Air for the shot of a foam dart blaster is pushed out of this cylinder by a plunger with an O-ring, 35.6 mm across before it is squeezed. The cylinder's rear end is glued on a spigot 34.7 mm in diameter and 14 mm long. From that end, the ring works between 21.5 and 90.5 mm and goes in from the front at assembly. At full stroke the cylinder slides into a fore-end of 39.6 mm bore, and a fixed block stands 98.5 mm from the rear end. The pressure is about 0.7 bar. The player must be able to see the plunger inside, and it may be knocked in play. About 200 a year are wanted.

To see the plunger I need a clear material, and to survive knocks I choose polycarbonate over the more brittle acrylic. Extruded tube of 38.1 mm outside and 34.9 mm bore is a stock size: it leaves a 0.1 mm glue gap round the spigot and 0.75 mm of air inside the fore-end. The extruded bore is smooth enough for the ring as it comes.

The wall of 1.6 mm is ample, since 0.7 bar gives a hoop stress of less than 1 MPa.

The length is 97 mm. That keeps the ring inside the straight bore at the end of its travel and still stops 1.5 mm short of the block. The tube is sawn, and only the front end is turned: over its last 2 mm the bore opens to 36.5 mm, wider than the free ring, so the ring slides in without being cut. The rear end stays square for the glue joint.

The part in FreeCAD (millimetres):

```python
"""Plunger tube."""

import FreeCAD as App
import Part
from FreeCAD import Vector

TUBE_D = 38.1
TUBE_BORE = 34.9
TUBE_L, TUBE_LEAD, TUBE_EDGE = 97, 2, 0.8  # with a lead-in for the ring

cylinder = Part.makeCylinder(TUBE_D / 2, TUBE_L)
bore = Part.makeCylinder(TUBE_BORE / 2, TUBE_L)
lead = Part.makeCone(
    TUBE_BORE / 2,
    TUBE_BORE / 2 + TUBE_EDGE,
    TUBE_LEAD,
    Vector(0, 0, TUBE_L - TUBE_LEAD),
)
cylinder = cylinder.cut(bore).cut(lead)

result = cylinder
Part.show(result)
```
